Users of a dry cabinet move its shelves by hand, and each shelf rests on four of these clips, 20 in a cabinet and 10,000 a year. A clip hooks into a slot 14 mm wide and 5 mm high in an upright's 1.2 mm face, which is painted, is flat over 20.8 mm and has 19.6 mm of space behind it; slots repeat every 27.3 mm. The shelf carries 50 kg, so 123 N comes on each clip, through a notch 24 mm wide that drops over it up to 7 mm from the face, or, if the shelf is not seated, through a lip that reaches 16 mm from the face.

Ten thousand pieces a year pay for small tools, so the clip is blanked from 1.5 mm DC01 strip and formed on a multi-slide. Nickel protects it in a thin layer that still lets the tongue through the slot.

A 13 mm tongue passes the slot and rises behind the face, 4.5 mm past the slot's upper edge. Two cheeks, 17 mm apart inside, straddle the 14 mm slot and bear on the flat beside it, down to 25 mm below the shelf. The tongue stands 1.5 mm behind the cheeks' plane. A gap of 1.2 mm would leave no room for the paint on the 1.2 mm face: the clip would bind at the slot's edge and sit with its outer end up. The further 0.3 mm takes the paint on both sides of the face, and what is left of it as play lets the outer end sink by 0.2 mm at most (0.3 × 23 / 33).

With the load 16 mm out and only the tongue's tip bearing, it pulls with 60 N (123 × 16 / 33). At its bend that makes about 110 MPa, still below DC01's yield.

The seat reaches 23 mm from the face, so it also holds an unseated shelf. It is 20 mm wide, which leaves 2 mm on each side in the notch. The cheeks are rounded to 21 mm, and the outer end turns up at 70°.

The part in OpenSCAD (millimetres):

```openscad
// Shelf clip. The tongue hooks behind the upright's face (x = 0), the cheeks bear on it, the shelf lies on z = 0.

$fn = 96;

SKIN = 1.2;
PLAY = 0.3; // room for the paint on the upright's face
PLATE = 1.5;
CLIP_W = 20;
CLIP_L = 23;
TONGUE_W = 13;

function heading(a, b) = atan2(b.y - a.y, b.x - a.x);
function left(a, b) = [a.y - b.y, b.x - a.x] / norm(b - a);
function arc(centre, r, from, to, steps = $fn / 4) =
    [for (i = [0:steps]) let (a = from + (to - from) * i / steps) centre + r * [cos(a), sin(a)]];

// Line moved to its left by d, with its left turns rounded; r is the radius on the line itself.
function side(line, r, d) = let (last = len(line) - 1) [
    line[0] + d * left(line[0], line[1]),
    for (i = [1:last - 1])
        let (
            m = left(line[i - 1], line[i]),
            n = left(line[i], line[i + 1]),
            centre = line[i] + (m + n) * r / (1 + m * n)
        )
        each arc(centre, r - d, heading(line[i - 1], line[i]) - 90, heading(line[i], line[i + 1]) - 90),
    line[last] + d * left(line[last - 1], line[last])
];

// Section of sheet that lies to the left of a line that turns left; bend is the inside radius in thicknesses.
module folded(t, line, bend = 1) {
    r = bend * t + t;
    other = side(line, r, t);
    polygon(concat(side(line, r, 0), [for (i = [len(other) - 1:-1:0]) other[i]]));
}

// U section.
module channel(w, depth, t) {
    folded(t, [[-w / 2, depth], [-w / 2, 0], [w / 2, 0], [w / 2, depth]]);
}

module cheek_outline() {
    polygon([
        [CLIP_L, 0], [2, 0], [2, -4], [0, -6], [0, -CLIP_L - 2],
        each arc([2, -4], CLIP_L - 2, -90, 0, $fn / 2)
    ]);
}

module clip() {
    intersection() {
        rotate([180, 0, 0])
            rotate([90, 0, 90])
                linear_extrude(2 * CLIP_L, center = true)
                    channel(CLIP_W, CLIP_L + 3, PLATE);
        rotate([90, 0, 0])
            linear_extrude(2 * CLIP_W, center = true)
                cheek_outline();
    }
}

module tongue() {
    heel = -SKIN - PLAY - PLATE;
    toe = [CLIP_L + 3, -PLATE];
    rotate([90, 0, 0])
        linear_extrude(TONGUE_W, center = true)
            folded(PLATE, [[heel, 8], [heel, -PLATE], toe, toe + 9 * [cos(70), sin(70)]]);
}

union() {
    clip();
    tongue();
}
```
